A rocker lifts the pull rod of each pole in a 12 kV breaker, but its end moves on an arc while the rod is guided straight up and down, and this piece has to take up the difference between them. The rod's hardened pin, 10 mm thick, crosses a window in the rocker that is 14.05 mm high and 20 mm long with 2.5 mm corners, its middle 93.2 mm from the rocker's pivot; the rocker is 10 mm thick and runs in a 10.5 mm fork, and the rod's line stays 93 mm from the pivot. The rocker swings from 3.7° below level to 5.5° above, carrying 3100 N when closed, for 10,000 operations; 4,500 pieces are needed yearly.

The sliding is tiny: 93/cos 5.5° − 93 = 0.4 mm. The load is not, and a bare pin in the window would bear on a line. A square block gives it flat faces instead, 14 × 10 mm, at 3100/140 = 22 MPa. The pin turns in the block's reamed hole at 3100/(10 × 10) = 31 MPa.

Bronze CuSn12 suits slow, heavily loaded rubbing against steel, and the cheap block wears rather than the rocker. The alloy is cast, not drawn, and a cast bar's skin is too rough and uneven to slide with 0.05 mm of play in the window. So the block is made from thicker cast bar, milled to 14 mm square and then sawn into pieces 10 mm thick.

Its length of 14 mm also suits the window. Between the rounded corners the window's edges are straight for 20 − 5 = 15 mm, so the block can shift by its 0.4 mm without riding up on a corner. At 10 mm thick it is flush with the rocker and clears the fork.

The part in OpenSCAD (millimetres):

```openscad
// Slide block.

$fn = 96;

CRANK_T = 10;
PIN_D = 10;
SLIDE_BLOCK = 14;

eps = 0.01;

// A flat piece on z = 0, with its hole.
difference() {
    translate([-SLIDE_BLOCK / 2, -SLIDE_BLOCK / 2, 0])
        cube([SLIDE_BLOCK, SLIDE_BLOCK, CRANK_T]);
    translate([0, 0, -eps])
        cylinder(d = PIN_D, h = CRANK_T + 2 * eps);
}
```
